- A dark window on the front of a patrol robot. It covers a stereo camera with two LED headlamps, which shine out through it, and two infrared floor sensors, keeps rain out and hides what is behind.
- It lies on the flat outer face of an ABS cover, which is painted white. Datum: the middle of the camera's opening.
- Camera opening: 140 wide, 14 high.
- Sensor openings: 14 wide, 16 high, centred 112 to each side and 1 up.
- Two flush screw heads, 7 across, 81 to each side, should be hidden too.
- The face ends 20 below the datum, 44 above and 188 to each side; its edges are rounded to 8.
- Sun, rain and wiping; -20 to +45 °C. No load.
- Yearly need: 150.

Smoked acrylic passes infrared and, by day, enough visible light for the camera, yet looks black from outside where it is dark behind. It also stretches with heat about as much as ABS does. Mineral glass would not: over 262 mm and 40 degrees the cover moves some 0.8 mm and glass 0.1, and the bond would have to take the difference.

Over the white cover the strip does not look black. A tint that passes 30 % lets 0.3 x 0.3, or 9 %, of the daylight go in and come back, so the white shows as grey, and the openings and screw heads stand out against it. As drawn, the strip does not hide them. Before it is bonded on, the cover must be painted matt black under it, 260 x 22 with 8 mm corners, which keeps the paint 1 inside the strip's edge; the screw heads must be black too.

The headlamps' light also crosses the strip twice, so the same tint leaves the camera 9 % of it. Whether that is enough at night is still to be tried.

One strip covers all three openings and both screw heads, so there is one edge to seal. At 262 long it runs 12 past the sensors' openings. At 24 high it leaves 3 above them and 5 below, which is the width of the bond there.

With nothing pressing on it, 2 mm is thick enough, and the strip stands little proud of the cover.

It is laser-cut from sheet, which leaves a clean edge and needs no tool. The corners have a 9 mm radius, so no sharp point invites peeling.

CAD program (CadQuery, mm):

```python
"""Visor glass."""

import cadquery as cq

VISOR_GLASS = (262, 24, 2)

result = (
    cq.Workplane("XY")
    .box(*VISOR_GLASS, centered=(True, True, False))
    .edges("|Z")
    .fillet(9)
)
```
